One level plate ties together a small floor-sweeping toy that a child builds without glue; it must not be plastic, and 100,000 are needed a year. Measured from the drum's centre, with y to the rear, it joins three radial upright plates, 2.85 mm thick and reaching from radius 30 to 49 mm at 90, 210 and 330 degrees; a gear motor below on M3 screws at (-0.5, 12.3) and (16.2, 6.9); and a cell holder above on M3 screws at (-2.5, 24) and (-2.5, -24). A 5.8 x 4.5 mm plug has to pass down through it near (-7, -36), a card band surrounds it at 49 mm radius, and a hand may press on the holder with 30 N.

The plate has to lock to three uprights by hand and stay light. Plywood 2.85 mm thick does both, and laser cutting gives square slot ends and every hole in one pass.

- **Outline:** a 94 mm disc leaves 2 mm to the band all round, so only the uprights touch the card.
- **Slots:** each runs in from the edge to radius 38.5 mm. That is half of the 17 mm that deck and upright share, so each sheet gives up the same depth. At 2.75 mm wide they grip the 2.85 mm sheet by 0.1 mm, and a 0.4 mm lead-in starts the push.
- **Holes:** four of 3.2 mm clear the M3 screws. The 9 mm wire hole passes the plug, which measures 7.3 mm over its corners. Two 10 mm finger holes sit near the front edge, with 2.5 mm of wood outside them.

CAD program (build123d, mm):

```python
"""Deck."""

import math
from build123d import *

LEAD = 0.4
PLY = 2.85  # nominal 3 mm basswood plywood
SLOT = PLY - 0.1  # push fit without glue
DECK_D = 94
LAP_R = 38.5  # where the slots of deck and upright bottom on each other
UPRIGHT_ANGLES = (210, 330)
REAR_ANGLE = 90
FINGER_HOLE_D, FINGER_HOLE_R, FINGER_HOLE_ANGLES = 10, 39.5, (225, 315)
WIRE_HOLE_D, WIRE_HOLE_AT = 9, (-7, -36.5)  # in the open deck ahead of the cell holder; the plug passes through it
SHAFT_AT = (1.5, -10)  # ahead of the centre, so that the motor's tail fits inside the band
CASE_ANGLE = 72
MOUNT_X, MOUNT_PITCH, MOUNT_D = 20.6, 17.5, 3.2  # M3 clearance
SCREWED_FEET = [(-2.5, -24), (-2.5, 24)]


def polar(r, degrees):
    return r * math.cos(math.radians(degrees)), r * math.sin(math.radians(degrees))


def both(x, y):
    return [(x, y), (x, -y)]


def lap_slot(mouth, bottom):
    """Half of a cross-lap along x, with a lead-in at its mouth."""
    way = math.copysign(1, bottom - mouth)
    side = [(mouth - way, SLOT / 2 + LEAD + 1), (mouth + way * LEAD, SLOT / 2), (bottom, SLOT / 2)]
    points = side + [(x, -y) for x, y in reversed(side)]
    return points if way < 0 else points[::-1]


def mount_holes():
    """Where the gear case's two bolts pass the deck."""
    return [tuple(Vector(x, y).rotate(Axis.Z, CASE_ANGLE) + SHAFT_AT)[:2] for x, y in both(MOUNT_X, MOUNT_PITCH / 2)]


with BuildPart() as deck:
    with BuildSketch():
        Circle(DECK_D / 2)
        with Locations(*[Rot(0, 0, a) for a in (REAR_ANGLE, *UPRIGHT_ANGLES)]):
            Polygon(*lap_slot(DECK_D / 2, LAP_R), align=None, mode=Mode.SUBTRACT)
    extrude(amount=PLY)
    with Locations(*[polar(FINGER_HOLE_R, a) for a in FINGER_HOLE_ANGLES]):
        Hole(FINGER_HOLE_D / 2)
    with Locations(WIRE_HOLE_AT):
        Hole(WIRE_HOLE_D / 2)
    with Locations(*mount_holes(), *SCREWED_FEET):
        Hole(MOUNT_D / 2)

result = deck.part
```
